- Keeps fingers out of the cooling fan on the side of a servo drive and lets its air through.
- Fan: round frame with a 77 bore and a ring 79.6 outside; hub 34 across; blades turn 3 mm below the frame's outer face.
- Fan ears: four M4 screws, 58.3 from the centre, 90° apart, each on a boss 8 across.
- No opening wider than 6 mm; a finger pushing with 10 N must not bend it onto the blades.
- Sits in a dry, shut cabinet at about 40 °C.
- Quantity: 10,000 a year.

Bent and welded wire would pass more air, but a flat stamping in 1.5 mm DC01 comes off the press in one piece and only needs tumbling and paint.

Three rings of openings, each 5.4 wide, keep within the 6 mm. Eight spokes of 3 mm cross them. A single spoke, taken as a 21 mm cantilever, would give only 0.2 mm under 10 N, against 3 mm to the blades.

The disc is 78 across, so its rim rests on the fan's ring just outside the 77 bore. Four arms, 8 wide like the bosses, reach out to 4.5 holes, and the fan's own screws hold the guard.

The price is air: about 52% of the ring between hub and bore stays open. The closed centre costs nothing, as it lies over the hub.

CAD program (build123d, mm):

```python
"""Fan guard."""

from math import sqrt
from build123d import *

FAN_HOLES = 82.5
FAN_BOSS_D = 8
FAN_REACH = FAN_HOLES / sqrt(2)
GUARD_T, GUARD_D = 1.5, 78
GUARD_RINGS, GUARD_GAP, GUARD_SPOKE = (17, 25, 33), 5.4, 3
CLEAR = {3: 3.4, 4: 4.5, 5: 5.5}
CUT = Mode.SUBTRACT

with BuildPart() as guard:
    with BuildSketch():
        Circle(GUARD_D / 2)
        with PolarLocations(FAN_REACH / 2, 4):
            SlotCenterToCenter(FAN_REACH, FAN_BOSS_D)
        with BuildSketch(mode=CUT):
            for radius in GUARD_RINGS[::-1]:
                Circle(radius + GUARD_GAP / 2)
                Circle(radius - GUARD_GAP / 2, mode=CUT)
            with PolarLocations(0, 4, 0, 180):
                Rectangle(GUARD_D, GUARD_SPOKE, mode=CUT)
        with PolarLocations(FAN_REACH, 4):
            Circle(CLEAR[4] / 2, mode=CUT)
    extrude(amount=GUARD_T)

result = guard.part
```
